Two of these hold a drone's side beams apart, one at the nose and one at the tail. Datum: the member's centre, x along it, y toward mid-aircraft, z up.

- The beams' inner faces stand at x ±132 and are 60 mm high; decks lie flush across the top.
- At each end two M6 screws come in along x, at y -1.6, z 15.6 and at y 1.7, z -18.3. They reach 19.5 mm in.
- At the tail the whole screw pattern is turned half a turn about x.
- A deck is held on top by M4 screws at x ±40 and ±100, and brackets below at x ±40, all at y 0. They reach up to 8 mm in.
- Cable seals limit the width to 14 mm either side of centre.
- Peak rotor lift bends it with 210 N m.
- Yearly need: 800.

Screws enter this member from its ends, its top and its underside, so the section has to offer metal in all those places. An extrusion does that in one go: an I-section 60 mm high and 24 mm wide in 6063-T6, with two 14 mm wide blocks that each hold a 5 mm port along the full length. The ports need only tapping, M6 and 23 mm deep, at each end. Between the blocks the web thins to 3 mm.

The screw pattern at the tail is turned half a turn, so I tap all four M4 holes in both flanges. The same piece, rolled over, then fits either end. Each M4 thread is 9.5 mm deep, and its drill runs on into the port.

With 210 N m the stress is about 27 MPa at the drilled flanges. The height comes from the beams, not from strength.

The model, in build123d:

```python
"""Cross member, as it lies at the nose. Its centre is at y -14 here, not at the origin."""

import functools
import math
from build123d import *

BEAM_X = 147
BEAM_W = 30
BEAM_H = 60
BEAM_IN = BEAM_X - BEAM_W / 2
CROSS_W, CROSS_NECK, CROSS_WEB, CROSS_OPEN = 24, 14, 3, 18  # I-section with two screw ports
CROSS_TAP, DECK_TAP, DECK_SCREW_X = 23, 9.5, (-100, -40, 40, 100)
PIVOT_LEAN = 5.5
FORK_BOLT_Y = (-14, 36)
FORK_BOLT_Z = 17
PITCH = {3: 0.5, 4: 0.7, 5: 0.8, 6: 1}
DOWN = (Align.CENTER, Align.CENTER, Align.MAX)
cache = functools.cache


def sin(angle):
    return math.sin(math.radians(angle))


def cos(angle):
    return math.cos(math.radians(angle))


def turned(x, y, angle):
    return x * cos(angle) - y * sin(angle), x * sin(angle) + y * cos(angle)


def both(half):
    """A whole outline from its +x half."""
    return [*half, *[(-x, y) for x, y in reversed(half)]]


def aim(point, way):
    """A place whose z points along way."""
    return Plane(origin=point, z_dir=way).location


def face(points, plane=Plane.XY, inset=0):
    with BuildSketch(plane, mode=Mode.PRIVATE) as sketch:
        with BuildLine():
            Polyline(*points, close=True)
        make_face()
        if inset:
            offset(amount=-inset, kind=Kind.INTERSECTION)
    return sketch.sketch


def bore(d, depth):
    Cylinder(d / 2, depth, align=DOWN, mode=Mode.SUBTRACT)


def tapped(d, depth, drilled=None):
    """A thread at its major diameter, and the tap drill's hole below it."""
    bore(d, depth)
    bore(d - PITCH[d], drilled or depth + 3 * PITCH[d])


def on_beam(y, z):
    """Turns a point about the origin by PIVOT_LEAN, as the end screws' pattern leans."""
    return turned(y, z, PIVOT_LEAN)


CROSS_PORTS = [on_beam(FORK_BOLT_Y[0], k * FORK_BOLT_Z) for k in (1, -1)]
CROSS_DRILL = 18
CROSS_ENDS = [aim((k * BEAM_IN, y, z), (k, 0, 0)) for y, z in CROSS_PORTS for k in (1, -1)]
CROSS_FLANGES = [aim((x, FORK_BOLT_Y[0], k * BEAM_H / 2), (0, 0, k)) for x in DECK_SCREW_X for k in (1, -1)]


def cross_section():
    quarter = [(CROSS_WEB / 2, CROSS_OPEN / 2 - 3), (CROSS_NECK / 2, CROSS_OPEN / 2), (CROSS_NECK / 2, BEAM_H / 2 - CROSS_WEB - 2), (CROSS_W / 2, BEAM_H / 2 - CROSS_WEB), (CROSS_W / 2, BEAM_H / 2)]
    with BuildSketch(Plane.YZ, mode=Mode.PRIVATE) as section:
        add(face([(FORK_BOLT_Y[0] + y, z) for y, z in both([(y, -z) for y, z in reversed(quarter)] + quarter)]))
        with Locations(*CROSS_PORTS):
            Circle((6 - PITCH[6]) / 2, mode=Mode.SUBTRACT)
    return section.sketch


@cache
def make_cross_member():
    with BuildPart() as member:
        extrude(cross_section(), BEAM_IN, both=True)
        with Locations(*CROSS_ENDS):
            bore(6, CROSS_TAP)
        with Locations(*CROSS_FLANGES):
            tapped(4, DECK_TAP, CROSS_DRILL)
    return member.part


result = make_cross_member()
```
